A camera gimbal hangs from this plate, and the plate rides on four rubber dampers. Use the gimbal's vertical yaw axis as the datum, with x to the right and y forward.

The dampers stand at x ±30, y ±25. Each has a 6 mm neck that grips a sheet 1.9 mm thick. The yaw motor, 28 mm across, is fixed underneath by three M2.5 screws on a 16 mm circle, one of them straight ahead. Leads go down its hollow shaft through a bush made for an 8 mm hole. On top sits a controller of 20 × 36 mm, centred at x 23.

Behind, a slide's carriage begins at y −42. Allow for 0.25 kg hanging below, and 5 g at a hard landing. The motor's peak torque is 0.1 N·m. Indoor dust, some warmth from the motor. Quantity: 50 a year.

The dampers fix the thickness at 1.9 mm, and the motor's control wants a stiff seat. Aluminium sheet gives both, and a flat plate needs only laser cutting. Tumbling takes off the burrs that would cut rubber and leads; anodising follows.

The outline is 74 × 64 mm with 7 mm corners, which leaves 4 mm of metal outside each damper hole. Its rear edge is at y −32, 10 mm ahead of the carriage.

At 5 g the load is 0.25 × 9.81 × 5 = 12 N. Two dampers on one side carry 6 N at 30 mm, so the middle section sees 180 N·mm. With the holes taken out its modulus is about 32 mm³, and the stress stays under 6 MPa.

The centre hole is 8 mm for the bush, and the motor's screws get 2.9 mm holes. A 14 × 28 mm window on the left takes off about 2 g.

The model, in CadQuery:

```python
"""Gimbal plate."""

import cadquery as cq

SIDES = (1, -1)  # right, left
SHEET = 1.9  # the thickness that the dampers' necks grip
GIMBAL_DAMPERS = (60, 50)
DAMPER_NECK = 6
GIMBAL_SCREWS = 16
GIMBAL_BORE = 6


def corners(pitches):
    return [(sx * pitches[0] / 2, sy * pitches[1] / 2) for sx in SIDES for sy in SIDES]


def rounded_plate(length, width, radius):
    return cq.Workplane("XY").rect(length, width).extrude(SHEET).edges("|Z").fillet(radius)


def damped_plate(dampers):
    return (
        rounded_plate(dampers[0] + 14, dampers[1] + 14, 7)
        .faces(">Z")
        .workplane(origin=(0, 0, 0))
        .pushPoints(corners(dampers))
        .hole(DAMPER_NECK)
    )


plate = (
    damped_plate(GIMBAL_DAMPERS)
    .faces(">Z")
    .workplane(origin=(0, 0, 0))
    .hole(GIMBAL_BORE + 2)
    .faces(">Z")
    .workplane(origin=(0, 0, 0))
    .polarArray(GIMBAL_SCREWS / 2, 90, 360, 3)
    .hole(2 * 1.45)
    .cut(rounded_plate(14, 28, 5).translate((-25, 0, 0)))
)

result = plate
```
